The button of a guitar tuning machine is held on its shaft by an M2 screw of 0.4 mm pitch. A spring under the button must keep the shaft pulled against its shoulder as the parts wear.
- The string's thrust tries to lift the shaft: 57 N in tune, 86 N at the rated pull.
- Setting: the screw is run home until the spring is flat, then backed off 30°. Being pressed flat must do no harm.
- On one side is a hard steel washer, 6.1 mm across with a 4.2 mm bore.
- On the other is the button's face, flat out to 5.6 mm, with a 4.02 mm socket mouth in it.
- The shaft is 3.93 mm in diameter; keep within 6.4 mm.
- Drag on the button grows with the force, so no more than needed.
- Sweat; 600,000 a year.

Backing off 30° gives only 0.4 x 30/360 = 0.033 mm, so the spring must be stiff and very short. Two conical rings, set rim to rim, do this.

Each is 6.1 mm outside, 4.3 mm inside and 0.3 mm thick, with a cone height of 0.1 mm. The disc-spring formula gives the pair 138 N flat and 116 N when backed off, as each ring then rises by only half of the 0.033 mm. Wear of 0.01 mm takes under 7 N, so the rated pull lifts the shaft only after 0.045 mm of wear, and the string in tune after 0.088 mm. The screw must then be set afresh, run home and backed off 30°.

A single ring with a 4.1 mm bore would drag less, but its 87 N is just over the rated thrust and leaves nothing for wear: each 0.01 mm would take about 12 N, and the string in tune would lift the shaft after 0.024 mm. Strip of 0.25 mm with the pair's cone would give only 138 x (0.25/0.3)³ = 80 N even when flat.

One ring's bore edge rests on the steel washer and the other's on the button. The 4.3 mm bore clears the shaft and is wider than the steel washer's bore and the socket's mouth; at 4.1 mm its edge would drop into the washer's. The rings must not be nested: they would then press with some 190 N and lose half their travel.

The pair is 0.3 mm taller than one ring, so the button's designer is asked to let the button sit 0.3 mm farther out. That opens its fit on the shaft's tapered end by only 0.005 mm, and the screw keeps 4 mm of thread in the shaft.

The ring is stamped and coned from soft spring-steel strip, then hardened and tempered, and blackened. Pressed flat, its bore's edge reaches some 2,000 MPa by the same formula and can take a slight set the first time, so each ring must be pressed flat once before it is gauged; after that, flat does it no further harm. The force follows the cone height closely, so each lot's free height needs gauging: a pair with both rings 0.01 mm low gives an estimated 102 N.

The model, in OpenSCAD:

```openscad
// Spring washer, one of two set rim to rim, at its free height: as fitted, the screw presses each 0.083 mm lower. The rims meet at z = 0.

$fn = 96;

WASHER_D = 6.1;
SPRING_BORE = 4.3;  // the bore's edge must rest outside the steel washer's 4.2 mm bore
SPRING_T = 0.3;
SPRING_FREE_H = 0.4;

inner = SPRING_BORE / 2;
outer = WASHER_D / 2;

rotate_extrude()
    polygon([
        [outer, 0],
        [outer, SPRING_T],
        [inner, SPRING_FREE_H],
        [inner, SPRING_FREE_H - SPRING_T]
    ]);
```
